This piece carries a foot pedal under a trolley's lower shelf. It spans fore and aft between two cross rails of 20 x 20 slotted profile (slot 6, M5 nuts), whose facing sides are 475 mm apart. Standard 28 mm corner brackets join it to them at the same level.

Distances run rearward from its middle, all on one vertical side face at mid height:
- the pedal's pivot at 150 mm and its stop stud at 50 mm, each held by one M5 screw that reaches 10 mm past the face. Neither may creep along the rail;
- a latch bracket's two M5 screws at 75 and 194 mm, which must slide 1 mm each way for setting.

Worst case, a 500 N foot drives the pedal onto its stop: the pivot then pushes down with 1,430 N and the stud up with 930 N, both 10 mm out from the face. Indoors, 80 a year.

The neighbours are slotted profile and the latch must slide, so the same anodised 20 x 20 profile in 6063-T6 is drawn, sawn to 475 mm. Its slots take the brackets and the latch at no extra work.

A slot alone would hold the pivot and the stop only by friction. Two 5.1 mm holes, 11.5 mm deep from the face, are therefore drilled through the slot's floor at 150 and 50 mm. Each screw's tip stands in its hole and can't creep. One jig sets both, so the pedal's travel comes out right without adjustment.

The foot load bends the rail most at the pivot. The front end is held down with 104 N, so the moment there is 826 x 100 - 104 x 287.5 = 52.7 N m. With a section modulus of about 710 mm³ that is 74 MPa, well under the alloy's yield. The holes lie at mid height, where bending stress is lowest.

The pedal also twists the rail, as its forces act 20 mm beside the rail's axis: 28.6 N m at the pivot and 18.6 N m the other way at the stud. The rear end takes 12.1 N m of that, so 16.5 N m is left between the two. With a torsion constant of about 770 mm⁴ the shear in the slot's floor reaches some 110 MPa, which counts as 190 MPa of tension. The alloy yields at 170 to 215 MPa, so nothing is in hand there: a full 500 N can leave the rail twisted. Undrilled, the section carries about 25 N m once it yields throughout, but both holes cut that floor open, so this can't be counted on.

The rail as drawn therefore misses the foot load. It must be sawn from the kind of this profile whose upper and lower slots are closed; the brackets, the latch and both holes need only the side slots. Each closed slot is then a tube round some 60 mm², and the two share the 16.5 N m. Their walls keep at least 1.3 mm beside the holes, so the shear is 8,250 / (2 x 60 x 1.3) = 53 MPa. With the 74 MPa of bending that counts as 118 MPa, against a yield of at least 170 MPa.

The part in FreeCAD (millimetres):

```python
"""Middle rail, drawn upright: z runs rearward from its middle. Carries the lift pedal on its +x face."""

import math
import FreeCAD as App
import Part
from FreeCAD import Vector

CORE = {3: 2.5, 4: 3.3, 5: 4.2, 12: 10.2}
SHELF_L = 515
PROFILE, SLOT_OPEN, SLOT_LIP, SLOT_WIDE, SLOT_DEEP, PROFILE_WEB, PROFILE_R = 20, 6.2, 1.6, 11, 6.1, 1.5, 1.5
DOWEL_D, DOWEL_DEEP = 5.1, 11.5  # in a slot's floor: takes a screw's tip, which then can't slide
LONG_L = SHELF_L - 2 * PROFILE
LEVER_X = 150
LEVER_STOP = 100
MIDDLE_DOWELS = [LEVER_X, LEVER_X - LEVER_STOP]


def drill_point(d):
    """The height of a 118 degree drill's point."""
    return d / 2 / math.tan(math.radians(59))


def blind_hole(d, depth):
    """A drilled hole along -z, with the drill's point."""
    point = drill_point(d)
    body = Part.makeCylinder(d / 2, depth, Vector(0, 0, -depth))
    tip = Part.makeCone(0, d / 2, point, Vector(0, 0, -depth - point))
    return body.fuse(tip)


def profile(length):
    """A length of profile along z, centred."""
    half, lean = PROFILE / 2, PROFILE_WEB / math.sqrt(2)
    slot = [(SLOT_OPEN / 2, half), (SLOT_OPEN / 2, half - SLOT_LIP), (SLOT_WIDE / 2, half - SLOT_LIP), (SLOT_WIDE / 2, SLOT_WIDE / 2 + lean), (half - SLOT_DEEP - lean, half - SLOT_DEEP)]
    outline = slot[::-1] + [(-x, y) for x, y in slot]
    points = [Vector(x, y, -length / 2) for x, y in outline]
    groove = Part.Face(Part.makePolygon(points + points[:1])).extrude(Vector(0, 0, length))

    bar = Part.makeBox(PROFILE, PROFILE, length, Vector(-half, -half, -length / 2))
    bar = bar.makeFillet(PROFILE_R, [e for e in bar.Edges if e.BoundBox.ZLength > length / 2])
    grooves = [groove.rotated(Vector(0, 0, 0), Vector(0, 0, 1), 90 * i) for i in range(4)]
    core = Part.makeCylinder(CORE[5] / 2, length, Vector(0, 0, -length / 2))
    return bar.cut(grooves + [core])


def dowel_seats(places):
    """On a profile's +x face."""
    turn = App.Rotation(Vector(1, 1, 1), 120)  # z to x, x to y
    return [App.Placement(Vector(PROFILE / 2, 0, z), turn) for z in places]


DOWEL_HOLE = blind_hole(DOWEL_D, DOWEL_DEEP)

rail = profile(LONG_L)
for seat in dowel_seats(MIDDLE_DOWELS):
    rail = rail.cut(DOWEL_HOLE.transformed(seat.toMatrix()))

result = rail
Part.show(result)
```
